Toothed-belt axes on a small gantry are driven by a pulley inside an end block. This shaft carries that pulley and takes in the torque from outside the block.

Measured along the shaft from the pulley's middle:
- Axis pulley: pitch diameter 31.8 mm, bore 12 mm, keyway for a 4 x 4 mm key.
- Two bearings, 12 x 24 x 6 mm, their outer faces at 23 mm on each side. They sit against shoulders on their inner sides.
- On one axis, a reduction pulley with the same bore and keyway, pitch diameter 68.8 mm, its middle at 43.5 mm. Its belt pulls at right angles to the axis belt.
- On another axis, a clamp coupling of 12 mm bore instead, starting at 38 mm. The shaft must stop short of the coupling's middle at 56 mm.
- Peak torque 7 N m, reversing at every move.
- The shaft must not creep endways.
- Two a machine, 300 a year, one piece for both uses.

Every neighbour has a 12 mm bore, so the shaft is 12 mm throughout and needs no steps. It is turned from C45, with both bearing seats cut in one chucking so that they run true to each other.

It reaches from -26 to 54 mm. That puts 16 mm into the coupling and stays 2 mm short of its middle. A groove for a retaining ring lies just outside each bearing. The two rings hold the bearings against their shoulders, and the shaft with them. Against twist alone, the keyways are the weakest sections. Counted as the 9.5 mm round left beside them, they see 16 x 7,000 / (π x 9.5³) = 42 MPa of shear at 7 N m.

The axis belt also bends the shaft at the inner keyway. At 7 N m it drives with 7,000 / 15.9 = 440 N, and with pretension its two strands together pull about 880 N. Midway between bearing centres 40 mm apart, that gives 880 x 40 / 4 = 8,800 N mm. The reduction belt drives with 7,000 / 34.4 = 203 N and pulls about 410 N with pretension, 23.5 mm outside the nearer bearing's centre. Half of that moment reaches the inner keyway, 410 x 23.5 / 2 = 4,800 N mm. At right angles, the two make √(8,800² + 4,800²) = 10,000 N mm.

The bending alternates as the shaft turns. Smooth C45 bears about 280 MPa of that, and about half, 140 MPa, at a keyway. That half already allows for the cut, so the stress is counted on the full 12 mm round: 32 x 10,000 / (π x 12³) = 59 MPa of bending and 21 MPa of shear, together √(59² + 3 x 21²) = 69 MPa. The keyway holds twice over.

The ring groove beside the reduction pulley has less to spare. There the reduction belt bends an 11.5 mm round with 410 x 20.5 = 8,400 N mm, which is 56 MPa, and with 23 MPa of shear it makes 69 MPa. The groove's sharp corners leave C45 about a third of its 280 MPa, or 93 MPa. The shaft holds there too.

Two keyways, 4 mm wide and 16 mm long, lie at 0 and 43.5 mm. At the axis pulley the key carries 7,000 / 6 = 1,170 N, about 65 MPa on its side in the hub. Where the coupling is fitted, the outer keyway stays empty under the clamp.

The part in CadQuery (millimetres):

```python
"""Short shaft."""

import cadquery as cq

LEAD_IN = 0.5
BLOCK_W = 46
SHAFT = 12
SHAFT_TAIL = 26
SHORT_SHAFT = 54
KEY = (4, 16)
STAGE_PLATE = 8
STAGE_BELT_Z = 12.5


def turned(outline):
    """Revolves (radius, z) points about z."""
    return cq.Workplane("XZ").polyline(outline).close().revolve(360, (0, 0, 0), (0, 1, 0))


STAGE_KEY = BLOCK_W / 2 + STAGE_PLATE + STAGE_BELT_Z
reach = SHORT_SHAFT
spacer = 0

r, near, far = SHAFT / 2, BLOCK_W / 2, BLOCK_W / 2 + spacer
shaft = turned([(0, -SHAFT_TAIL), (r - LEAD_IN, -SHAFT_TAIL), (r, LEAD_IN - SHAFT_TAIL), (r, -near - 1.1), (5.75, -near - 1.1), (5.75, -near), (r, -near),
                (r, far), (5.75, far), (5.75, far + 1.1), (r, far + 1.1), (r, reach - LEAD_IN), (r - LEAD_IN, reach), (0, reach)])
keys = (
    cq.Workplane("YZ", origin=(r, 0, 0))
    .pushPoints([(0, 0), (0, STAGE_KEY + spacer)])
    .slot2D(KEY[1], KEY[0], 90)
    .extrude(-2.5)
)  # DIN 6885 keys 4 x 4 x 16

result = shaft.cut(keys)
```
